Each end of a rover's cylindrical pressure housing needs a fitting that joins pipe, lid and nut, eight a year, for sea water at 5 bar. With the pipe's end face as datum and outward positive, the PVC pipe is 114.3 mm outside and 102.3 mm inside; the lid's flange, 125 mm across, seats at +20 mm, and its 101.85 mm spigot reaches 18 mm inward with two O-rings of 2.5 mm cord, while a nut with an internal 130 × 3 mm thread, from −11 to +21 mm, draws it down. A 4 mm pin, 57 mm below the axis, must fix the lid's angle, and a 7 mm screw head on the housing's cradle, 61.5 mm below the axis and reaching from −39 to −35 mm, must key the housing along and about its axis.

The pipe is PVC, so the fitting is PVC too and can be solvent-cemented to it. It is turned from hollow bar, with thread and seal bore in one chucking so that lid and nut share an axis.

A 114.4 mm socket, 38 mm long, takes the pipe up to a shoulder. At 5 bar the sea pushes lid and fitting inward, over the pipe's full diameter, with 0.5 × π/4 × 114.3² = 5.1 kN. The shoulder passes this straight to the pipe's end, and even alone the cement would see only 0.4 MPa.

The seal bore is 102 mm, with a 1.5 mm chamfer that leads the O-rings in. A 6 mm groove behind the thread lets the tool run out and still leaves 5.5 mm of wall over the socket.

The inner face lies at −38 mm. A slot there, 7.2 mm wide and 3.2 mm deep, receives 3 mm of the cradle's screw head. A reamed hole in the outer face grips the lid's pin, directly in line with the slot, so lid and cradle share one angle.

The model, in FreeCAD:

```python
"""Threaded end. z runs outward along the axis from the housing's middle, so the pipe's end face lies at z = 123; y is up."""

import FreeCAD as App
import Part
from FreeCAD import Vector
from math import radians, tan

PIN_PRESS = 0.03
PLATE = 10
PIPE_D = 114.3
PIPE_END = 123
SOCKET_S = 85
UNION_THREAD = 130
UNION_THREAD_S = 112
LID_S = 143
LID_BORE = 102
LID_PIN, LID_RIM_PCD = (4, 12), 114  # the dowel that clocks the lid: its diameter and length, and its pitch circle; half its length sits in this part
KEY_R = 61.5
KEY_SLOT_W = 7.2
KEY_SLOT_DEPTH = 3.2
Z = Vector(0, 0, 1)


def drill(at, along, d, depth):
    """A drilled hole; depth is that of its full diameter."""
    r = d / 2
    tip = Part.makeCone(r, 0, r / tan(radians(59)), at + along * depth, along)
    return [Part.makeCylinder(r, depth, at, along), tip]


def section(points):
    """Half section of a turned piece from (diameter, z) corners; a third number is a corner's chamfer."""
    spots = [Vector(p[0] / 2, 0, p[1]) for p in points]
    outline = []
    for k, (p, here) in enumerate(zip(points, spots)):
        if len(p) > 2:
            back = (spots[k - 1] - here).normalize()
            on = (spots[(k + 1) % len(spots)] - here).normalize()
            outline += [here + back * p[2], here + on * p[2]]
        else:
            outline.append(here)
    return Part.Face(Part.makePolygon(outline + outline[:1]))


def groove(d, root, z0, z1):
    return [(d, z0), (root, z0), (root, z1), (d, z1)]


THREADED_END = section([
    (PIPE_D + 0.1, SOCKET_S, 1), (UNION_THREAD, SOCKET_S, 2), *groove(UNION_THREAD, UNION_THREAD - 4.5, UNION_THREAD_S - 6, UNION_THREAD_S), (UNION_THREAD, LID_S, 2),
    (LID_BORE, LID_S, 1.5), (LID_BORE, PIPE_END, 0.3), (PIPE_D + 0.1, PIPE_END),
])


def key_slot():
    # runs out through both the bore and the outside of the wall
    corner = Vector(-KEY_SLOT_W / 2, -KEY_R - PLATE / 2, SOCKET_S)
    return Part.makeBox(KEY_SLOT_W, PLATE, KEY_SLOT_DEPTH, corner)


part = THREADED_END.revolve(Vector(0, 0, 0), Z, 360)
part = part.cut(key_slot())
part = part.cut(drill(Vector(0, -LID_RIM_PCD / 2, LID_S), Z * -1, LID_PIN[0] - PIN_PRESS, LID_PIN[1] / 2 + 0.5))

result = part
Part.show(result)
```
